Each torch slide on our welding carriage is moved by a hand-turned feed screw, and this part is the screw's only bearing in the slide frame. There are four slides to a machine, so 1200 a year.

Take the frame's outer end face as datum. Its wall is 9 mm thick, with a reamed 12 mm bore. The screw has a plain 5.96 mm journal from 7.4 mm inside the face to 13 mm outside it, where an M6 thread begins. At the inner end is an 11 mm collar, 1.6 mm thick, which must stay within the wall and run against your part. At the outer end a 12 mm washer and two disc springs press on it with about 110 N, which keeps the collar in contact. The slide's own load is about 30 N, either way along the screw.

Wall, collar and journal set the inner end: a spigot 7.4 mm long leaves 1.6 mm of the wall for the collar. The spring force closes on itself through the sleeve, from washer to collar. Only the slide's 30 N reaches the frame. Inward, a 15 mm head takes it on the end face; outward, it pulls on the press fit alone. So the spigot is knurled and slightly over size, at 12.03 mm.

The head is 12 mm long and ends 1 mm before the screw's thread starts, so no thread turns in the bore. Together with the spigot that makes 19.4 mm of bearing, over three diameters, which keeps the screw square. A 1 mm chamfer leaves a 13 mm end face, still wider than the washer.

I turn it from free-cutting steel and blacken it. Spigot and bore come from one chucking, so they share an axis.

The part in CadQuery (millimetres):

```python
"""Feed sleeve. Its spigot is knurled: the slide's load pulls on this press fit."""

import cadquery as cq

LEAD_IN = 0.3

FRAME_END = 9
STEM_D = 6
THRUST_T = 1.6
SLEEVE_D, SLEEVE_L, SLEEVE_SPIGOT = 15, 12, 12

start = THRUST_T - FRAME_END
spigot_r = (SLEEVE_SPIGOT + 0.03) / 2
SLEEVE_OUTSIDE = [
    (spigot_r - LEAD_IN, start),
    (spigot_r, start + LEAD_IN),
    (spigot_r, 0),
    (SLEEVE_D / 2 - LEAD_IN, 0),
    (SLEEVE_D / 2, LEAD_IN),
    (SLEEVE_D / 2, SLEEVE_L - 1),
    (SLEEVE_D / 2 - 1, SLEEVE_L),
]

r = STEM_D / 2
bore = [
    (r + LEAD_IN, SLEEVE_L),
    (r, SLEEVE_L - LEAD_IN),
    (r, start + LEAD_IN),
    (r + LEAD_IN, start),
]

result = (
    cq.Workplane("XZ")
    .polyline([*SLEEVE_OUTSIDE, *bore])
    .close()
    .revolve(360, (0, 0, 0), (0, 1, 0))
)
```
